Two of these posts hold up the front of a foam float on an underwater vehicle, so the job is 200 pieces a year.

Measure from the deck's top face. The deck is a 12 mm plastic plate with a 5.5 mm hole under each post, and an M5 screw comes up through it. The float's underside is at 64 mm. Above that its hole widens from 18.2 to 19.7 mm, up to a bolt seat at 107 mm. There an M8 bolt with a 24 mm washer, 2 mm thick, holds the float down.

In the water the float pulls up with 70 N, shared by two bolted posts, one of these and one at the back. On land its 2.8 kg rests on four. The foam must not be crushed when someone tightens the bolt hard, and deck and float must be free to grow differently. Sea water, years of it, with stainless screws.

The post carries little, 35 N upward, but must take the bolt's full clamping force in place of the foam. It is turned from acetal rod, which does not corrode beside stainless screws and takes threads well.

The lower part is 22.2 mm across and 64 mm long; the float rests on its shoulder. A 16 mm sleeve goes on up to 107 mm, level with the bolt seat. The washer therefore lands on the sleeve, and the foam is held without being squeezed. The sleeve has about 1 mm of play in the narrowest part of the hole, so the deck can move against the float. Its top edge is chamfered 1 mm to guide the float on.

The M8 thread is 20 mm deep with 4 mm of wall round it. The M5 thread below is 15 mm deep. Both are blind, with solid rod between them.

The part in CadQuery (millimetres):

```python
"""Float post."""

import cadquery as cq

PLATE = 12
DECK_Z = 162
DECK_TOP = DECK_Z + PLATE
FLOAT_TOP = 288
FLOAT_ROOF = 238  # the float's underside at the posts
POST_D = 22.225
SLEEVE_D = 16
BOLT_SEAT_Z = FLOAT_TOP - 7
PITCH = {2.5: 0.45, 3: 0.5, 4: 0.7, 5: 0.8, 6: 1, 8: 1.25, 10: 1.5}


def core_of(d, depth):
    """Diameter and full depth of the drill that makes a blind tapped hole."""
    return round(d - PITCH[d] + 0.01, 1), depth + 2 * PITCH[d]


def tapped_bore(d, depth):
    """Cutter for a blind tapped hole that runs up from the origin."""
    core_d, core_depth = core_of(d, depth)
    profile = [
        (0, -0.6),
        (d / 2, -0.6),
        (d / 2, depth),
        (core_d / 2, depth),
        (core_d / 2, core_depth),
        (0, core_depth + 0.3 * core_d),
    ]
    return cq.Workplane("XZ").polyline(profile).close().revolve(360, (0, 0), (0, 1))


foot = DECK_TOP
top, shoulder = BOLT_SEAT_Z - foot, FLOAT_ROOF - foot

pillar = (
    cq.Workplane("XY")
    .circle(POST_D / 2)
    .extrude(shoulder)
    .faces(">Z")
    .workplane()
    .circle(SLEEVE_D / 2)
    .extrude(top - shoulder)
    .faces(">Z")
    .edges()
    .chamfer(1)
    .cut(tapped_bore(8, 20).rotate((0, 0, 0), (1, 0, 0), 180).translate((0, 0, top)))
    .cut(tapped_bore(5, 15))
)

result = pillar
```
